A toy car's caster wheel runs between two upright side pieces, joined above and below by flat bridges that turn on the swivel. Design the side piece; both sides use the same one.

Positions are from the floor under the swivel axis, with x toward the wheel.

- Upper bridge: underside at z 32.5. Lower bridge: top at z 15. Both are 2.5 mm thick and reach from x −6 to 6.
- Each bridge has two slots for this piece, 2.5 mm long and 2.7 mm wide, at x ±3.55. Between them, at x 0, a 2.3 × 7 mm tapping screw passes through toward this piece.
- The wheel's 2 mm steel axle turns in the piece at x 20.5, z 13.5.
- Load: 7 N upward at the axle.
- Stay at least 5 mm off the floor.
- Children build it; 60,000 a year.

Axle, slots and screws all lie in one upright plane, so a flat piece of 2.5 mm plywood does the job. It is laser-cut, and works on either side.

Top and bottom edges each carry two tabs, 2.3 mm wide and 2 mm high, with a slit between them. The slit is 1.6 mm wide and 5 mm deep, and the screw, 4.5 mm of which comes through the bridge, cuts its thread into the walls. The tabs keep the piece from turning round the screw. Between the two slits 7.5 mm of solid wood remains.

From there an arm tapers to a rounded end of 5.8 mm radius about the axle. This leaves 4.7 mm of wood round the 2.2 mm hole, and 7.7 mm to the floor. Even if all of 7 N × 20.5 mm crossed the wood between the slits, it would bear only 6 × 144 / (2.5 × 7.5²) = 6.1 MPa.

The tabs' corners are chamfered 0.4 mm so that they find their slots.

The part in build123d (millimetres):

```python
"""Caster cheek. x runs back from the swivel, y is the height above the floor."""

import math
from build123d import *

PLY = 2.5  # basswood model plywood
TAB_HIGH = 2
TAB_CHAMFER = 0.4
SLIT_W, SLIT_L = 1.6, 5  # a screw cuts its thread into the two walls of a slit
RUN_HOLE = 2.2  # the axle runs in the bare plywood: under 0.2 MPa at 0.02 m/s as the car rolls under its own weight, 1.4 MPa at the full 7 N
DECK_Z = 39.5
DOUBLER_Z = DECK_Z - PLY
TRAIL = 20.5
CASTER_D = 27
CASTER_Z = CASTER_D / 2
CHEEK_FRONT = -5.5
CHEEK_END_R = 5.8
CHEEK_LOW = 15
CHEEK_HEEL = 7
CHEEK_TAB, CHEEK_TAB_X = 2.3, 3.55  # a tab on each side of each screw keeps the fork square
BUSH_FLANGE_L = 2
CHEEK_TOP = DOUBLER_Z - BUSH_FLANGE_L - PLY
CHEEK_SHOULDER = 5.5
SIDES = (-1, 1)

heel, shoulder = (CHEEK_HEEL, CHEEK_LOW), (CHEEK_SHOULDER, CHEEK_TOP)

def tangent_from(point, turn):
    dx, dy = point[0] - TRAIL, point[1] - CASTER_Z
    angle = math.atan2(dy, dx) + turn * math.acos(CHEEK_END_R / math.hypot(dx, dy))
    return TRAIL + CHEEK_END_R * math.cos(angle), CASTER_Z + CHEEK_END_R * math.sin(angle)

under, over = tangent_from(heel, 1), tangent_from(shoulder, -1)
with BuildPart() as cheek:
    with BuildSketch() as outline:
        with BuildLine():
            Polyline(over, shoulder, (CHEEK_FRONT, CHEEK_TOP), (CHEEK_FRONT, CHEEK_LOW), heel, under)
            ThreePointArc(under, (TRAIL + CHEEK_END_R, CASTER_Z), over)
        make_face()
        with Locations(*[(side * CHEEK_TAB_X, y) for side in SIDES for y in (CHEEK_LOW, CHEEK_TOP)]):
            Rectangle(CHEEK_TAB, 2 * TAB_HIGH)
        chamfer([v for v in outline.vertices() if v.X < CHEEK_HEEL and not CHEEK_LOW - 1 < v.Y < CHEEK_TOP + 1], TAB_CHAMFER)
        with Locations((0, CHEEK_LOW), (0, CHEEK_TOP)):
            Rectangle(SLIT_W, 2 * SLIT_L, mode=Mode.SUBTRACT)
        with Locations((TRAIL, CASTER_Z)):
            Circle(RUN_HOLE / 2, mode=Mode.SUBTRACT)
    extrude(amount=PLY, dir=(0, 0, 1))

result = cheek.part
```
